- Steadies the barrel of a pipette that hangs by its hook from another holder above.
- Eight sit round a column, 45° apart, and must not touch each other.
- The barrel, up to 28 mm across, comes in from outside. Its axis is 95 to 100 mm from the column's axis, and it is to be held 35 to 60 mm below the floor of the column's slots.
- Each slot opens upward between two fingers. It is 6.1 mm wide at its floor. The fingers lie between radii of 15.2 and 18.6 mm, their inner corners are rounded by 0.8 mm at the floor, and every face leans 0.7° so that they thin upward.
- The next holder's key rests on this one, 8.5 mm above the slot's floor.
- Comes off upward by hand with no more than 25 N, yet does not rattle or drop out.
- A hand may press 15 N on its tip.
- Washed in soapy water, wiped with 70% ethanol. 80,000 a year. The pipette's outline should show through it.

So that the pipette's outline shows, I mould it in transparent ABS, with frosted faces. A petal 3.2 mm thick curves down and out from the column to a tip 111.5 mm from the axis, with an open notch about 32 mm wide for the barrel.

15 N at the tip bends the root with about 15 × 90 = 1,350 N mm. There the petal is some 17 mm wide and I thicken it to over 4 mm, which keeps the stress near 25 MPa.

The root carries a T-key, 8.5 mm high, that hooks behind two fingers and has their taper, so it seats without play. For grip, a slit through the neck and a relief behind it, 5.2 mm high, leave a spring leaf. Two beads on it and a pad on the root stand 0.15 mm closer than the finger is thick. The taper frees them after 0.15 / 0.024 = 6 mm of lift. The force, about 12 N by estimate, must be tuned in the tool. The slits lie along the draw and the beads strip, so the key needs no slides.

The part in CadQuery (millimetres):

```python
"""Lower holder. Lies key down here, and hangs the other way up: z = 0 is the key's top, 8.5 mm above the slots' floor."""

from math import asin, cos, degrees, radians, sin, tan
import cadquery as cq

STATIONS = 8
PITCH = 360 / STATIONS
DRAFT = 0.7
PLAY = 0.1  # a side, between mouldings
KEY_H = 8.5
CROWN_R = 18.6
CROWN_BORE_R = 15.2
FINGER_EDGE = 0.8
LEAD_IN = 0.6
KEY_W = 6
HOOK_BACK, HOOK_SPAN = 11.2, 43  # from the axis, and degrees over both hooks
KEY_PLAY, HOOK_RELIEF, BEAD_TOP = 0.05, 0.2, 1
KEY_GRIP, PAD_GRIP = 0.15, 0.05  # beads and pad stand so much closer than a finger is thick
SLIT_H, KEY_SLITS = 5.2, [(16.6, 1, DRAFT), (12.3, 1.8, 5)]  # place, radius and draft of the slits before and behind the key's spring leaf
PETAL_T = 3.2
PETAL_EDGE = 1
PETAL_CORNER = 9
ROOT_DROP = 1.5
ROOT_R = CROWN_R + PLAY + PETAL_T / 2
LOWER_BENDS, LOWER_TIP, LOWER_SLOT_R, LOWER_SLOT_AT = [(35, 36), (130, 14)], 111.5, 15.5, 96
LOWER_GAP, LOWER_DRAFT = 0.2, 0.5  # the gap between lower petals opens from the root by their edges' draft
LOWER_INSIDE = [(400, 89), (23, 38), (134, 14)]
MOUTH_R = 7
PETAL_H = 70  # more than a petal rises


def lean(height):
    """What the draft comes to over a height."""
    return height * tan(radians(DRAFT))


def polar(r, angle):
    return r * cos(radians(angle)), r * sin(radians(angle))


def finger_plan(height, wider=0, deeper=0):
    """A finger of the crown at a height over the slots' floor, or the room for it in a key"""
    side = KEY_W / 2 + KEY_PLAY + lean(height) - wider
    outer = CROWN_R - lean(height)
    inner = CROWN_BORE_R + lean(height) - deeper
    outer_angle = PITCH / 2 - degrees(asin(side / outer))
    inner_angle = PITCH / 2 - degrees(asin(side / inner))
    outline = (
        cq.Workplane()
        .moveTo(*polar(inner, -inner_angle))
        .lineTo(*polar(outer, -outer_angle))
        .threePointArc((outer, 0), polar(outer, outer_angle))
        .lineTo(*polar(inner, inner_angle))
        .threePointArc((inner, 0), polar(inner, -inner_angle))
        .close()
        .val()
    )
    return cq.Sketch().face(outline).vertices("<X").fillet(FINGER_EDGE - lean(height))


def petal_line(bends, offset):
    """A line in the petal's section, offset from its middle toward the face that looks at the axis."""
    x, z, slope = ROOT_R - offset, -ROOT_DROP, 90
    points = [(x, z)]  # then the middle and end of each arc, and the end of the line
    for radius, end_slope in bends:
        r = radius + offset
        for s in ((slope + end_slope) / 2, end_slope):
            points.append((
                x + r * (sin(radians(slope)) - sin(radians(s))),
                z + r * (cos(radians(s)) - cos(radians(slope))),
            ))
        (x, z), slope = points[-1], end_slope
    dx, dz = polar(70, slope)
    return points + [(x + dx, z + dz)]


def petal_band(bends, inner, outer, inner_bends):
    """What lies between two such lines."""
    a = petal_line(inner_bends, inner)
    b = petal_line(bends, outer)[::-1]
    section = cq.Workplane("XZ").moveTo(*a[0])
    for middle, end in zip(a[1:-1:2], a[2:-1:2]):
        section = section.threePointArc(middle, end)
    section = section.lineTo(*a[-1]).lineTo(*b[0]).lineTo(*b[1])
    for middle, end in zip(b[2::2], b[3::2]):
        section = section.threePointArc(middle, end)
    return section.close().revolve(2 * PITCH).rotate((0, 0, 0), (0, 0, 1), -PITCH)


def petal_plan(tip, slot_r, slot_at, gap):
    """One station's wedge, with its slot."""
    apex = gap / 2 / sin(radians(PITCH / 2))
    half = (tip - apex) * tan(radians(PITCH / 2))
    wedge = cq.Wire.makePolygon([(apex, 0, 0), (tip, -half, 0), (tip, half, 0)], close=True)
    mouth = cq.selectors.BoxSelector((tip - 1, -slot_r - 1, -1), (tip + 1, slot_r + 1, 1))
    return (
        cq.Sketch()
        .face(wedge)
        .vertices(">X")
        .fillet(PETAL_CORNER)
        .reset()
        # a slot with a round end, open toward the tip
        .push([(tip, 0)])
        .slot(2 * (tip - slot_at), 2 * slot_r, mode="s")
        .reset()
        .vertices(mouth)
        .fillet(MOUTH_R)
        .reset()
    )


def key_slit(x, r, draft):
    """A round-ended slit that rises across a key from its foot"""
    half, rise = polar(r, draft)
    shoulder = SLIT_H - r + rise
    foot_half = half + SLIT_H * sin(radians(draft))
    foot = shoulder - SLIT_H * cos(radians(draft))
    return (
        cq.Workplane("XZ")
        .moveTo(x - half, shoulder)
        .lineTo(x - foot_half, foot)
        .lineTo(x + foot_half, foot)
        .lineTo(x + half, shoulder)
        .threePointArc((x, SLIT_H), (x - half, shoulder))
        .close()
        .revolve(2 * PITCH)
        .rotate((0, 0, 0), (0, 0, 1), -PITCH)
    )


def key(foot):
    """A T that wedges down over two fingers, with their taper, until its foot is at that height over the slot's floor.
    The lower part of its head is a spring leaf, whose two beads pinch the fingers against the pad; so seated, the top of its hooks bears without play"""
    rows = [(0, KEY_PLAY + LEAD_IN, HOOK_RELIEF), (LEAD_IN, KEY_PLAY, -KEY_GRIP), (BEAD_TOP, KEY_PLAY, -KEY_GRIP),
            (KEY_H / 2, KEY_PLAY, KEY_PLAY), (KEY_H, KEY_PLAY, 0)]  # height, play beside and behind the finger
    reach = ROOT_R + 0.5
    back = HOOK_BACK * tan(radians(HOOK_SPAN / 2))
    body = (
        cq.Workplane(cq.Plane((0, 0, KEY_H), (1, 0, 0), (0, 0, -1)))
        .moveTo(HOOK_BACK, -back)
        .lineTo(*polar(reach, -HOOK_SPAN / 2))
        .threePointArc((reach, 0), polar(reach, HOOK_SPAN / 2))
        .lineTo(HOOK_BACK, back)
        .close()
        .extrude(KEY_H, taper=DRAFT)
    )
    for turn in (PITCH / 2, -PITCH / 2):
        room = [
            finger_plan(foot + z, *play).moved(cq.Location((-PAD_GRIP, 0, z), (0, 0, 1), turn))
            for z, *play in rows
        ]
        body = body.cut(cq.Workplane().placeSketch(*room).loft(ruled=True))
    for slit in KEY_SLITS:
        body = body.cut(key_slit(*slit))
    return body


def rims(body, side):
    """The edges in which the curved top (1) or underside (-1) ends, without those at the root."""
    edges = [
        e
        for f in body.faces().vals()
        if f.geomType() != "PLANE" and side * f.normalAt().z > 0.1
        for e in f.Edges()
    ]
    return [e for e in edges if sum(e.isSame(other) for other in edges) == 1 and e.Center().z > 0.01]


plan = petal_plan(LOWER_TIP, LOWER_SLOT_R, LOWER_SLOT_AT, LOWER_GAP)
root_key = key(0).rotate((0, 0, 0), (1, 0, 0), 180).translate((0, 0, KEY_H))

petal = (
    cq.Workplane()
    .placeSketch(plan)
    .extrude(PETAL_H, taper=LOWER_DRAFT)
    .intersect(petal_band(LOWER_BENDS, PETAL_T / 2, -PETAL_T / 2, LOWER_INSIDE))
)
petal = petal.newObject(rims(petal, 1) + rims(petal, -1)).fillet(PETAL_EDGE)

result = petal.union(root_key)
```
